- Load-side plate of a lift carriage's end. 240 yearly.
- Datum: mid-plate, level with two hoist shafts at (±54, 0). Positions: across, up.
- Gear case, entering with 83 mm pulleys fitted: M8 (±124, ±40), 8 mm dowels (±124, 0), spacing error 0.14. Belts pull it up with 7.8 kN.
- Idler pins, M8: (±408, 294), (±46, 254), (±135, 187), (±408, 138). Idlers run 0.4 off the outer face.
- Spacers, M8: (±226, 298), (±226, 120), (±365, −10).
- Beams, M8: (±365, −82), (±405, −82).
- Strikers, M8: ±456 at 122, 148, 262, 288.
- Thrust block, M6: 27.7 at 300, 336.
- M5: guide brackets ±390 at 185, 295; modules ±70, ±250 at 179; clamps 291, 343 at 176, 297; read head (±68, 330); flag −114 at 285, 330.
- Belt anchors fill the space beyond ±440, below 86.

Nearly everything here is a hole in the right place, so I cut the plate from 6.35 mm 6061 by laser and anodise it. Windows between the hole groups take weight out.

Idlers run 0.4 mm off the outer face, so no screw head may stand in their way. Strikers and guide brackets are held by countersunk screws from that side. The pins' and spacers' screws are sunk into the load side.

Two 86 mm openings let the gear case in with its pulleys fitted. One dowel gets a hole of 8.02. The other gets a milled slot, 10 by 8.05, that points at the first. A second round hole would jam, because the spacing can be 0.14 out, while the slot gives 1 mm each way. The dowels only locate. Friction under the four M8 carries the belts' pull.

Below the shoulders the outline slopes in. At 86 it is down to 437, and so passes the belt anchors at the bottom of the stroke, with 2.6 mm to spare sideways and 1.6 mm square to the slope.

The part in CadQuery (millimetres):

```python
"""Inner end plate. Drawn flat, y across and z up in the names below; heights count from 1530 below the hoist shafts. The outer face is at +PLATE / 2."""

import math
import cadquery as cq

BOTH = (1, -1)
GAUGE = 3.04
PLATE = 6.35
BAR_M = 25.4
BAR_L = 31.75
CLEAR = {3: 3.4, 4: 4.5, 5: 5.5, 6: 6.6, 8: 9.0, 10: 11.0}
SINK = {5: 11.3, 8: 18.0}  # countersinks for ISO 10642
GRID = 40
PAIR = (-GRID / 2, GRID / 2)
POST = 80
POST_Y = 529
BAY_Y = POST_Y - POST / 2
END_HALF = 468
END_TOP = 1849
CREST = 1890
END_SHOULDER = 1640
ROLLER_D = 50
ROLLER_W = 28
ROLLER_NECK = 1
THRUST_Z = 1848
THRUST_BLOCK_Y = ROLLER_W / 2 + ROLLER_NECK + BAR_M / 2
THRUST_HOLES = [(THRUST_BLOCK_Y, THRUST_Z + d) for d in (-18, 18)]
BELT_T = 4.5
BELT_PITCH = 10
TOOTH_H = 2.5
ANCHOR_TEETH = 7
TOOTHED_PLATE = (50, ANCHOR_TEETH * BELT_PITCH, 15)
STEP_DEEP = 11
BLOCK_FACE = BAY_Y - GAUGE - BAR_L
BELT_BACK = BLOCK_FACE + STEP_DEEP - TOOTHED_PLATE[2] + TOOTH_H - BELT_T
IDLER_R = 28.4
DRIVE_R = 36.4
BACK_R = 40
MODULE, HOIST_TEETH, HOIST_Z = 2, 54, 1530
HOIST_Y = MODULE * HOIST_TEETH / 2
OMEGA = [(BELT_BACK - BACK_R, 1824, BACK_R, -1), (HOIST_Y - DRIVE_R + IDLER_R, 1784, IDLER_R, 1), (HOIST_Y, HOIST_Z, DRIVE_R, 1),
         (HOIST_Y + DRIVE_R + BELT_T + BACK_R, 1717, BACK_R, -1), (BELT_BACK - BACK_R, 1668, BACK_R, -1)]  # y, z, radius, on the teeth or on the back
IDLERS = [wheel for wheel in OMEGA if wheel[1] != HOIST_Z]
END_BOLTS = [(s * y, z) for s in BOTH for y, z in ((226, 1828), (226, 1650), (365, 1520))]
CASE_BOLT_Y, CASE_DOWEL, DOWEL_FIT = 124, (8, 20), 0.02  # a dowel is this much free in its round hole
CASE_BOLTS = [(s * CASE_BOLT_Y, HOIST_Z + d) for s in BOTH for d in (-40, 40)]
DOWEL_SLOT = (CASE_DOWEL[0] + 2, CASE_DOWEL[0] + 0.05)  # length, width; for the dowel at +124
STRIKER_FACES = {-1: 1630, 1: 1840}
STRIKER_HOLES = (22, 48)
STRIKER_SCREW_Y = END_HALF - 12
BEAM_Y, BEAM_Z = 385, 1448
BEAM_TOP = BEAM_Z + GRID / 2
GUIDE_BRACKET_Y = 390
GUIDE_BRACKET_ROWS = (1715, 1825)
MODULE_Y, MODULE_Z, MODULE_HOLES = 160, 1709, (-90, 90)
CREST_HOLES = [(s * 68, 1860) for s in BOTH]
LIMIT_Y = 114
LIMIT_FLAG_HOLES = (1815, 1860)
CHANNEL_Y = 317
BOW_CLAMP_Z = (1706, 1827)
BOW_CLAMP_HOLES = (-26, 26)


def rounded(points, radius):
    """A plate within these corners; a third number is that corner's radius."""
    corners = [cq.Vector(p[0], p[1]) for p in points]
    arcs = []
    for k, here in enumerate(corners):
        r = points[k][2] if len(points[k]) > 2 else radius
        back, on = (corners[k - 1] - here).normalized(), (corners[(k + 1) % len(corners)] - here).normalized()
        half = math.acos(back.dot(on)) / 2
        reach = r / math.tan(half)
        middle = here + (back + on).normalized() * (r / math.sin(half) - r)
        arcs.append([(p.x, p.y) for p in (here + back * reach, middle, here + on * reach)])
    outline = cq.Workplane("XY").moveTo(*arcs[0][0]).threePointArc(*arcs[0][1:])
    for start, middle, end in arcs[1:]:
        outline = outline.lineTo(*start).threePointArc(middle, end)
    return outline.close().extrude(PLATE / 2, both=True)


def mirrored(half):
    """The corners of a symmetric outline from those of its right half."""
    return list(half) + [(-p[0], *p[1:]) for p in reversed(half)]


def flipped(points, s):
    return [(s * p[0], *p[1:]) for p in points]


def oblong(x0, x1, y0, y1, radius):
    return rounded([(x0, y0), (x1, y0), (x1, y1), (x0, y1)], radius)


def opening(x, y, length, height, radius):
    return oblong(x - length / 2, x + length / 2, y - height / 2, y + height / 2, radius)


UPPER_WINDOWS = [(130, 212, 1735, 1805), (240, 428, 1735, 1805)]
IDLER_HOLES = [(s * y, z) for s in BOTH for y, z, *_ in IDLERS]
BOW_HOLES = [(CHANNEL_Y + d, z) for d in BOW_CLAMP_HOLES for z in BOW_CLAMP_Z]
STRIKER_SCREWS = [(s * STRIKER_SCREW_Y, z - way * d) for s in BOTH for way, z in STRIKER_FACES.items() for d in STRIKER_HOLES]

foot = BEAM_Z - GRID / 2
lower_half = [(140, 1462), (170, 1520), (250, 1520), (340, foot), (BEAM_Y + GRID, foot), (BEAM_Y + GRID, BEAM_TOP + 5), (385, 1520), (385, 1575)]
upper_half = [(END_HALF, END_SHOULDER, 4), (END_HALF, END_TOP, 4), (176, END_TOP, 20), (112, CREST, 20)]
windows = UPPER_WINDOWS + [(240, 372, 1615, 1678), (20, 212, 1615, 1678)]

plate = rounded(mirrored(lower_half + upper_half), 8)
for s in BOTH:
    for y0, y1, z0, z1 in windows:
        plate = plate.cut(oblong(s * y0, s * y1, z0, z1, 10))
    plate = plate.cut(rounded(flipped([(345, 1592), (240, 1592), (200, 1552), (325, 1552)], s), 8))
    plate = plate.cut(rounded(flipped([(26, 1742), (92, 1742), (92, 1804)], s), 8))
plate = plate.cut(opening(0, THRUST_Z, ROLLER_W + 12, ROLLER_D + 8, 5))

plate = (
    plate.faces(">Z").workplane(origin=(0, 0, 0))
    .pushPoints([(s * HOIST_Y, HOIST_Z) for s in BOTH]).hole(86)  # the gear case goes in with its pulleys
    .pushPoints(CASE_BOLTS + [(s * (BEAM_Y + d), BEAM_Z) for s in BOTH for d in PAIR]).hole(CLEAR[8])
    .pushPoints([(s * MODULE_Y + d, MODULE_Z) for s in BOTH for d in MODULE_HOLES] + BOW_HOLES + CREST_HOLES + [(-LIMIT_Y, z) for z in LIMIT_FLAG_HOLES]).hole(5)
    # A reamed hole locates on one dowel of the gear case; a slot in line with it takes the other, and only keeps the piece from turning.
    .pushPoints([(-CASE_BOLT_Y, HOIST_Z)]).hole(CASE_DOWEL[0] + DOWEL_FIT)
    .pushPoints([(CASE_BOLT_Y, HOIST_Z)]).slot2D(*DOWEL_SLOT).cutThruAll()
    .pushPoints(THRUST_HOLES).hole(CLEAR[6])
)

# seen from below, the heights run the other way
plate = (
    plate.faces("<Z").workplane(origin=(0, 0, 0))
    .pushPoints([(y, -z) for y, z in IDLER_HOLES + END_BOLTS]).cskHole(CLEAR[8], SINK[8], 90)
)
plate = (
    plate.faces(">Z").workplane(origin=(0, 0, 0))
    .pushPoints(STRIKER_SCREWS).cskHole(CLEAR[8], SINK[8], 90)
    .pushPoints([(s * GUIDE_BRACKET_Y, z) for s in BOTH for z in GUIDE_BRACKET_ROWS]).cskHole(CLEAR[5], SINK[5], 90)
)

result = plate
```
